Anyone must be able to stop a robotic mower by slapping a wide button on its back, even at one end and with a glove on. Heights are from the lawn: the button moves 4 mm down to the console's floor at 262 mm, in a recess about 40 mm long and 116 mm wide, and is guided by two 8.1 mm holes, 92 mm apart across the mower and ending at 250 mm, with a 9.8 mm wide return spring round each that is 11.8 mm high when released. A 4.2 x 13 mm tapping screw and a 9 mm washer go under each guide. It must carry two 10 x 3 mm magnets, 60 mm apart, through 17 mm holes in the floor, with their undersides 231 mm up when released, because the sensors lie under a sealed lid whose top is at 226 mm; 8,000 a year, in sun and rain.

The button is a shallow cap, 32 x 112 mm and 10 mm high, in orange ASA so that it is seen and doesn't fade. Its skirt stands 4 mm above the floor and lands on it when pressed, so a hard blow goes into the console and not into the guides.

Two stems run in the guide holes with about 0.7 mm of play. This lets the button tilt, so a slap on one end still brings that end's magnet down. A screw and washer under each stem keep it in.

The magnets have to travel far below the floor, so each sits at the foot of a hollow post, 45 mm below the button's top. Pressed, it stops 1 mm above the lid. Coring the posts keeps their walls near the cap's own 2 mm, which spares the top the deep sinks of solid posts. Faint rings will still show: the walls are 2.6 mm at the root, and only about 1.3 mm, 60% of the 2.2 mm top, would avoid them. A fine texture on top helps to hide them. Everything draws along the stroke, so the mould has no slides.

The part in build123d (millimetres):

```python
"""Stop button. z = 0 is its top, 276 above the lawn when released; x runs forward, y to the left."""

import math
from build123d import *

DRAFT = 1
PILOT_M = 3.3
CUT = Mode.SUBTRACT


def tan(degrees):
    return math.tan(math.radians(degrees))


def outline(points, grow=0):
    """Corners (u, v) or (u, v, radius) of a rounded polygon, moved outward by grow."""
    corners = [Vector(p[0], p[1]) for p in points]
    turn = math.copysign(1, sum(a.cross(b).Z for a, b in zip(corners, corners[1:] + corners[:1])))
    grown = []
    for k, p in enumerate(points):
        a, b = (corners[k] - corners[k - 1]).normalized(), (corners[(k + 1) % len(points)] - corners[k]).normalized()
        c = corners[k] + Vector(a.Y + b.Y, -a.X - b.X) * (turn * grow / (1 + a.dot(b)))
        r = p[2] if len(p) > 2 else 0
        grown.append((c.X, c.Y, r and max(r + grow * math.copysign(1, a.cross(b).Z * turn), 0.3)))
    return grown


def wire(points, grow=0):
    """A rounded polygon. A radius too large for its corner runs to the middle of the shorter side."""
    points, ends, edges = outline(points, grow), [], []
    for k, (u, v, r) in enumerate(points):
        c = Vector(u, v)
        a, b = (Vector(*points[m % len(points)][:2]) - c for m in (k - 1, k + 1))
        half = math.radians(a.get_angle(b)) / 2
        r = min(r, 0.48 * min(a.length, b.length) * math.tan(half))
        a, b = a.normalized(), b.normalized()
        ends.append((c + a * (r / math.tan(half)), c + (a + b).normalized() * (r / math.sin(half) - r), c + b * (r / math.tan(half))) if r else (c, None, c))
    for (a, m, b), after in zip(ends, ends[1:] + ends[:1]):
        if m is not None:
            edges.append(Edge.make_three_point_arc(a, m, b))
        edges.append(Edge.make_line(b, after[0]))
    return Wire(edges)


def prism(points, start, end, plane=Plane.XY, grow=0, draft=0):
    """A rounded polygon on a plane, extruded from start to end along its normal; with draft it narrows toward end."""
    first = plane * Pos(0, 0, start) * wire(points, grow)
    if not draft:
        return Solid.extrude(Face(first), plane.z_dir * (end - start))
    return Solid.make_loft([first, plane * Pos(0, 0, end) * wire(points, grow - abs(end - start) * tan(draft))], ruled=True)


def rect(u0, u1, v0, v1, r=0):
    return [(u0, v0, r), (u1, v0, r), (u1, v1, r), (u0, v1, r)]


def pin(x, y, start, end, d, draft=DRAFT, plane=Plane.XY):
    """A round boss or core pin, d across at start, that narrows toward end."""
    length = abs(end - start)
    at = Plane(plane.from_local_coords((x, y, start)), x_dir=plane.x_dir, z_dir=plane.z_dir * (1 if end > start else -1))
    return Solid.make_cone(d / 2, d / 2 - length * tan(draft), length, at) if draft else Solid.make_cylinder(d / 2, length, at)


def pair(shape):
    return [shape, shape.mirror(Plane.XZ)]


def boss(x, y, start, end, d, draft=DRAFT, plane=Plane.XY):
    """A pin, given by its size at the free end."""
    return pin(x, y, start, end, d + 2 * abs(end - start) * tan(draft), draft, plane)


def rims(part, z):
    """The closed lines of edges that lie at a height, longest first."""
    return Wire.combine(part.edges().filter_by_position(Axis.Z, z - 0.01, z + 0.01).filter_by(Plane.XY)).sort_by(SortBy.LENGTH, reverse=True)


def magnet_seat(x, y, z, depth, core=8.4):
    return [pin(x, y, z - 1, z + 3, 10.05, 0), pin(x, y, z + 2, z + depth, core, 0.6)]


DOME_TOP = 226
CONSOLE_FLOOR = 262
STOP_TOP = 276
STOP_TRAVEL = 4
STOP_STEM_Y = 46
STOP_BUSH = 250
STOP_MAGNET_Y, KEY_MAGNET_Z = 30, DOME_TOP + STOP_TRAVEL + 1

plan, low = rect(-16, 16, -56, 56, 6), CONSOLE_FLOOR + STOP_TRAVEL - STOP_TOP
with BuildPart() as button:
    add(prism(plan, low, 0, draft=6))
    fillet(button.edges().group_by(Axis.Z)[-1], 2.5)
    add(prism(plan, low - 1, -2.2, grow=-2, draft=6), mode=CUT)
    fillet(rims(button, -2.2)[0].edges(), 1.1)
    add(pair(boss(0, STOP_MAGNET_Y, -2, KEY_MAGNET_Z - STOP_TOP, 12.8, 0.5)))
    fillet(button.edges(Select.NEW), 1.1)
    add(pair(boss(0, STOP_STEM_Y, -2, STOP_BUSH - STOP_TOP, 7.2, 0.5)))
    add([*pair(pin(0, STOP_STEM_Y, STOP_BUSH - STOP_TOP - 1, -3, PILOT_M + 0.1, 0.5)), *(s for hole in magnet_seat(0, STOP_MAGNET_Y, KEY_MAGNET_Z - STOP_TOP, STOP_TOP - KEY_MAGNET_Z - 2.4, 9.2) for s in pair(hole))], mode=CUT)

result = button.part
```
